All supplies of a foundry robot enter through one panel at the back of its cast base. The casting is 340 mm wide there at its foot and 328 mm at the lid, and has six M6 threads, at 155 mm either side of the middle and 20, 135 and 240 mm above the base's underside; a lid closes the box at 266 mm. The panel must take a rectangular motor socket (window 112 × 36 mm, four M4 on 130 × 32 mm), three sockets M20 × 1.5, air fitting threads of two M16 × 1.5 and one M22 × 1.5, an M8 earth stud and eight spare entries M32 × 1.5. Heavy cables pull on it, and fitters have little room behind it. We build 300 robots a year.

Fitters can hardly hold a nut behind the panel, so every fitting screws into the panel itself instead of into a nut. That sets the thickness: 8 mm of S235 gives more than five turns of the 1.5 mm threads, and it also stands up to the pull of the cables.

The blank is 330 × 262 mm. It ends level with the lid's seat and stays 4 mm above the base's underside. Laser cutting makes the outline and the socket's window without tooling, and a jig guides the drilling and tapping.

The fixing holes are 7 mm for M6 screws, which allows for some error in the casting's threads. The motor socket sits low on one side, with the eight spare entries in two columns on the other. The panel is powder coated with its threads plugged, as the coat would jam them, and the earth stud's seat must be left bare.

CAD program (CadQuery, mm):

```python
"""Connector panel."""

import cadquery as cq


def grid(xs, ys):
    return [(x, y) for x in xs for y in ys]


BOX_HALF = 165
BOX_HEIGHT = 266
PANEL_THICKNESS = 8
PANEL_SCREWS = grid((-155, 155), (20, 135, 240))
BLANKING_PLUGS = grid((74, 121), (150, 195, 240)) + grid((74, 121), (48,))
BLANKING_THREAD = 32
MOTOR_SOCKET, DATA_SOCKET, PURGE_INLET, EARTH_STUD = (-80, 78), (-5, 125), (121, 95), (26, 50)
TOOL_POWER_SOCKET, TOOL_DATA_SOCKET, GRINDER_AIR_INLET, COOLING_AIR_INLET = (-70, 222), (-115, 222), (-70, 178), (-115, 178)
MOTOR_SOCKET_SCREWS, MOTOR_SOCKET_WINDOW = grid((-65, 65), (-16, 16)), (112, 36)  # housing size 24 B to EN 175301-801


def oblong(left, right, bottom, top, corner):
    return (
        cq.Workplane("XY")
        .center((left + right) / 2, (bottom + top) / 2)
        .rect(right - left, top - bottom)
        .extrude(PANEL_THICKNESS)
        .edges("|Z")
        .fillet(corner)
    )


PANEL_CUTS = [
    (PANEL_SCREWS, 7),
    (BLANKING_PLUGS, BLANKING_THREAD),
    ([DATA_SOCKET, TOOL_POWER_SOCKET, TOOL_DATA_SOCKET], 20),
    ([PURGE_INLET, COOLING_AIR_INLET], 16),
    ([GRINDER_AIR_INLET], 22),
    ([EARTH_STUD], 8),
    ([(MOTOR_SOCKET[0] + x, MOTOR_SOCKET[1] + y) for x, y in MOTOR_SOCKET_SCREWS], 4),
]

window = (
    cq.Workplane("XY")
    .center(*MOTOR_SOCKET)
    .rect(*MOTOR_SOCKET_WINDOW)
    .extrude(PANEL_THICKNESS)
    .edges("|Z")
    .fillet(4)
)

result = oblong(-BOX_HALF, BOX_HALF, 4, BOX_HEIGHT, 6).cut(window)
for places, d in PANEL_CUTS:
    result = result.faces(">Z").workplane(origin=(0, 0, 0)).pushPoints(places).hole(d)
```
